- Left upright of the guard between a pallet truck's body and its load; it also carries the sensor head.
- Datum: back wall's rear face (distances run ahead of it), floor.
- Base plate: top at 58, 20 thick, with a slot 30.6 long centred 97 ahead.
- Bolts to a welded foot by four M10, 40 and 110 ahead, at 215 and 298 high.
- A pin with a 38 mm head, 40 ahead and 78 high, must pass sideways through the post.
- Sensor head: a welded box from 4 to 58 ahead, joined at 1,511 to 1,596 and 1,928 to 1,964 high.
- Two 20 mm rungs weld on 72 ahead, at 780 and 1,210.
- Load: 500 N fore and aft at 1,900 high.
- Must take lifting shackles and a tow strap.
- 200 a year.

The push acts fore and aft, so a plate on edge suits it: 126 mm deep and 8 mm thick, in S355. At the lowest slot the moment is 500 N × 1.5 m = 750 N m, and the stress about 50 MPa.

Laser cutting makes every feature in one pass. Three slots, 36 mm wide, take a tow strap and save weight; they stop short of the rungs. Two 22 mm holes above them take shackles.

At the foot, a 30 mm tongue with bevelled corners drops into the base plate's slot. It keeps the guard's foot in place while the bolts go in. An arch 42 mm wide beside the tongue lets the pin's head through.

Above 1,750 mm the front edge sweeps back, until the post is 58 mm deep at the top. That is 4 mm more than the head's box, which leaves a ledge for the front weld.

The model, in FreeCAD:

```python
"""Post."""

import math
import FreeCAD as App
import Part
from FreeCAD import Vector

CLEAR = {3: 3.4, 4: 4.5, 5: 5.5, 6: 6.6, 8: 9, 10: 11}  # clearance holes
BASE_Z, BASE_T = 38, 20
BASE_TOP = BASE_Z + BASE_T
POST_T = 8
POST_FRONT = -130
POST_BACK = -4
TONGUE_Y = (-112, -82)
TONGUE_L = 14
POST_BOLTS = [(y, z) for y in (-110, -40) for z in (215, 298)]
ANCHOR = (-40, 78)
ANCHOR_WAY = 21
POST_TOP, POST_SLOT_Y, POST_SLOT_W = 1964, -88, 36
POST_SLOTS, POST_HOLES = [(400, 725), (835, 1155), (1265, 1490)], [(-84, 1557), (-84, 1660)]  # the holes take lifting shackles, the slots a tow strap
HEAD_FRONT = -58


def polar(radius, angle, centre=(0, 0)):
    return (centre[0] + radius * math.cos(math.radians(angle)), centre[1] + radius * math.sin(math.radians(angle)))


def heading(a, b):
    return math.degrees(math.atan2(b[1] - a[1], b[0] - a[0]))


def turn_at(path, k):
    """The angle by which a path turns to the left at its corner k."""
    a, b, c = path[k - 1], path[k], path[(k + 1) % len(path)]
    return (heading(b, c) - heading(a, b) + 180) % 360 - 180


def rounded_corner(path, k):
    """Start, middle and end of the arc at corner k."""
    p, turn = path[k], turn_at(path, k)
    way, half = heading(path[k - 1], p), math.radians(abs(turn) / 2)
    reach, sag = p[2] * math.tan(half), p[2] * (1 / math.cos(half) - 1)
    return polar(-reach, way, p), polar(sag, way + turn / 2 + math.copysign(90, turn), p), polar(reach, way + turn, p)


def outline(*corners):
    """A polygon in the YZ plane; a corner with a third number is rounded to that radius."""
    arcs = [rounded_corner(corners, k) if len(p) > 2 else (p,) for k, p in enumerate(corners)]
    arcs = [[Vector(0, y, z) for y, z in arc] for arc in arcs]
    edges = []
    for arc, following in zip(arcs, arcs[1:] + arcs[:1]):
        if len(arc) == 3:
            edges.append(Part.Arc(*arc).toShape())
        edges.append(Part.LineSegment(arc[-1], following[0]).toShape())
    return Part.Face(Part.Wire(edges))


def slot(y, z0, z1, width):
    """An upright slot through the post, from z0 to z1 overall."""
    r = width / 2
    low, high = z0 + r, z1 - r
    a, b = Vector(0, y + r, low), Vector(0, y + r, high)
    c, d = Vector(0, y - r, high), Vector(0, y - r, low)
    edges = [
        Part.LineSegment(a, b).toShape(),
        Part.Arc(b, Vector(0, y, z1), c).toShape(),
        Part.LineSegment(c, d).toShape(),
        Part.Arc(d, Vector(0, y, z0), a).toShape(),
    ]
    return Part.Face(Part.Wire(edges)).extrude(Vector(POST_T, 0, 0))


def holes(diameter, *points):
    return [Part.makeCylinder(diameter / 2, POST_T, Vector(0, y, z), Vector(1, 0, 0)) for y, z in points]


SIDES = (-1, 1)  # ahead of the pin and behind it
ANCHOR_ARCH = [(ANCHOR[0] - ANCHOR_WAY, BASE_TOP), *[(ANCHOR[0] + s * ANCHOR_WAY, ANCHOR[1] + ANCHOR_WAY, 16) for s in SIDES], (ANCHOR[0] + ANCHOR_WAY, BASE_TOP)]

(front, back), tip, lead_in = TONGUE_Y, BASE_TOP - TONGUE_L, 5
tongue = [(front, BASE_TOP), (front, tip + lead_in), (front + lead_in, tip), (back - lead_in, tip), (back, tip + lead_in), (back, BASE_TOP)]
profile = outline((POST_FRONT, BASE_TOP), *tongue, *ANCHOR_ARCH, (POST_BACK, BASE_TOP), (POST_BACK, POST_TOP), (HEAD_FRONT - 4, POST_TOP, 3), (-72, 1850, 150), (POST_FRONT, 1750, 100))
post = profile.extrude(Vector(POST_T, 0, 0))
cuts = [slot(POST_SLOT_Y, z0, z1, POST_SLOT_W) for z0, z1 in POST_SLOTS]
cuts += holes(22, *POST_HOLES)
cuts += holes(CLEAR[10], *POST_BOLTS)
post = post.cut(cuts)

result = post
Part.show(result)
```
